The hub is the turning outer body of a robot's wheel motor: it carries the tyre and magnets, and closes the motor's outboard end against splash. From the wheel's middle plane, z outboard, it takes a bonded tyre of 154 mm bore over z = ±33, a 138 mm magnet ring over z = −22 to 23, a 42 × 12 mm ball bearing from z = 36, three 5 mm brake-drive pins on a 54 mm circle entering at z = 36, and at z = −33 a cover with a 138 mm spigot and six M4 screws on a 146 mm circle. Fixed windings reach 60 mm radius up to z = 28 and the brake 43 mm radius up to z = 35; the wheel carries 960 N, 3.1 kN in a full bump, with 60 N m of drive and 32 N m of braking, and 800 are needed a year.

Turned from solid, this cup needs a 160 × 88 mm blank of nearly 5 kg, most of it cut away. At 800 a year a simple permanent mould pays, so I cast it in A356 and turn everything but the outer dish, where nothing fits.

The rim is 8 mm thick between magnets and tyre. That is just enough for the cover's M4 threads in its middle, with 2 mm of metal on either side. A lip of 80 mm radius outboard stops the tyre from creeping off.

Inside, the end wall steps round the fixed parts: it lies at z = 29 over the windings, 1 mm clear, and at z = 36 over the brake. Over the windings the wall is 4.5 mm at its thinnest; it then thickens to a 100 mm boss that gives the bearing its full 12 mm seat and the pins their depth.

The boss ends in a closed cap, so the outboard side needs no seal.

The part in CadQuery (millimetres):

```python
"""Hub."""

import math
import cadquery as cq


def polar(radius, angle):
    return radius * math.cos(math.radians(angle)), radius * math.sin(math.radians(angle))


def ring(circle, count, first=0):
    return [polar(circle / 2, first + 360 * k / count) for k in range(count)]


PITCH = {3: 0.5, 4: 0.7, 5: 0.8, 6: 1, 8: 1.25, 12: 1.75}
LEAD_IN = 0.5
BALL_PRESS = 0.01
BEAD = 33
RIM_R = 77
LIP_R = 80
HUB_FACE, DISH, HUB_BOSS, HUB_CAP, HUB_BUTTON = 36, (70, 33.5), (50, 48), (25, 53.5), (11, 55)
ROTOR_R = 69
STACK = (-22, 23)
OUTER_BEARING_Z = 36
BEARING_W = 12
HUB_SCREWS = ring(146, 6)
BRAKE_PINS = ring(54, 3)


def stepped(start, *steps, edge=LEAD_IN):
    """A narrowing stepped bore from (diameter, end z) pairs, its outside corners chamfered."""
    points, z = [], start
    for d, end in steps:
        points += [(d / 2 + edge, z), (d / 2, z + edge), (d / 2, end)]
        z = end
    return points


HUB_OUTSIDE = [
    (RIM_R - 1, -BEAD), (RIM_R, 1 - BEAD), (RIM_R, BEAD),
    (LIP_R - 0.5, BEAD), (LIP_R, BEAD + 0.5), (LIP_R, HUB_FACE - 0.5), (LIP_R - 0.5, HUB_FACE),
    (DISH[0] + 1.5, HUB_FACE), DISH, (HUB_BOSS[0] + 3, DISH[1]), (HUB_BOSS[0] + 1.5, HUB_FACE),
    (HUB_BOSS[0], HUB_FACE), (HUB_BOSS[0], HUB_BOSS[1] - 2), (HUB_BOSS[0] - 2, HUB_BOSS[1]),
    (HUB_CAP[0], HUB_BOSS[1]), (HUB_CAP[0], HUB_CAP[1] - 1), (HUB_CAP[0] - 1, HUB_CAP[1]),
    (HUB_BUTTON[0], HUB_CAP[1]), (HUB_BUTTON[0], HUB_BUTTON[1] - 0.5),
    (HUB_BUTTON[0] - 0.5, HUB_BUTTON[1]), (0, HUB_BUTTON[1]),
]
HUB_INSIDE = stepped(
    -BEAD,
    (2 * ROTOR_R, STACK[1]),
    (126, 29),
    (90, OUTER_BEARING_Z),
    (42 - BALL_PRESS, OUTER_BEARING_Z + BEARING_W),
    (34, 49.5),
) + [(0, 49.5)]

HUB_TAP = 4
HUB_TAP_DEPTH = 10
PIN_DEPTH = 6

hub = (
    cq.Workplane("XZ")
    .polyline(HUB_OUTSIDE + HUB_INSIDE[::-1])
    .close()
    .revolve(360, (0, 0, 0), (0, 1, 0))
)

# tapped blind holes, each with its core hole three pitches deeper
screws = cq.Workplane("XY", origin=(0, 0, -BEAD)).pushPoints(HUB_SCREWS)
threads = screws.circle(HUB_TAP / 2).extrude(HUB_TAP_DEPTH)
cores = screws.circle((HUB_TAP - PITCH[HUB_TAP]) / 2).extrude(HUB_TAP_DEPTH + 3 * PITCH[HUB_TAP])

# drive pins of the brake's rotor
pins = (
    cq.Workplane("XY", origin=(0, 0, OUTER_BEARING_Z))
    .pushPoints(BRAKE_PINS)
    .circle(5 / 2)
    .extrude(PIN_DEPTH + 1)
)

result = hub.cut(threads).cut(cores).cut(pins)
```
